Design the end piece for the top of a gripper's handle. The handle is an anodised aluminium tube, 9.5 mm outside and 7.5 mm inside, and up to 10 mm of its length may be covered. A soft silicone hose, 6 mm outside and 3 mm inside, comes out along its axis; when the operator's line tugs at it, the pull must not reach the push-on elbow at the hose's lower end. Gloved hands slide over this end in salt water. 20 a year.

The part has to close the tube and hold the hose, and everything on it is round, so I turn it from aluminium bar and anodise it like the tube.

A skirt 8 mm long with a 9.6 mm bore slips over the tube and leaves 0.05 mm all round for glue. At 12 mm outside, its wall is 1.2 mm. Beyond the tube's end, 7 mm of solid length has a 5.6 mm bore. The 6 mm hose is squeezed there by 0.2 mm all round, enough to hold it by friction against a light tug, while its 3 mm bore narrows to about 2.1 mm but stays open. Friction alone doesn't meet the brief, though: at a modulus of 2.5 MPa, a pull of about 7 N stretches the hose by 15 %, which thins it to 5.6 mm, and it slips and pulls on the elbow. So I also bond it into this bore with silicone adhesive; stretched by hand while the cap slides on, it carries the adhesive in with it. On the bore's 5.7 mm of straight length the bond covers 100 mm², and those 7 N load it with 0.07 MPa, where such adhesive bears about 1 MPa. A chamfer of 0.3 mm leads the hose into this bore from the tube's side, and those outside are kind to gloves. The bore's upper edge is rounded to 1 mm, because a sideways tug bends the soft hose over it, and a sharp edge would cut it.

The model, in OpenSCAD:

```openscad
// Pole cap.

$fn = 96;

POLE_D = 9.5;
CAP_D = 12;
CAP_GRIP = 8;
CAP_TOP = 7;
CAP_PLAY = 0.1;
CAP_CHAMFER = 0.3;
CAP_BORE = 5.6;  // the hose is bonded into the bore, and bends over its rounded mouth
CAP_MOUTH_R = 1;

module cap_profile() {
    outer_r = CAP_D / 2;
    grip_r = (POLE_D + CAP_PLAY) / 2;
    bore_r = CAP_BORE / 2;
    c = CAP_CHAMFER;
    steps = $fn / 4;

    polygon(concat(
        // outside
        [
            [grip_r + c, -CAP_GRIP],
            [outer_r - c, -CAP_GRIP],
            [outer_r, -CAP_GRIP + c],
            [outer_r, CAP_TOP - c],
            [outer_r - c, CAP_TOP]
        ],
        // rounded mouth
        [
            for (i = [0 : steps])
                let (a = 90 + 90 * i / steps)
                [
                    bore_r + CAP_MOUTH_R + CAP_MOUTH_R * cos(a),
                    CAP_TOP - CAP_MOUTH_R + CAP_MOUTH_R * sin(a)
                ]
        ],
        // hose bore and pole socket
        [
            [bore_r, c],
            [bore_r + c, 0],
            [grip_r, 0],
            [grip_r, -CAP_GRIP + c]
        ]
    ));
}

rotate_extrude() cap_profile();
```
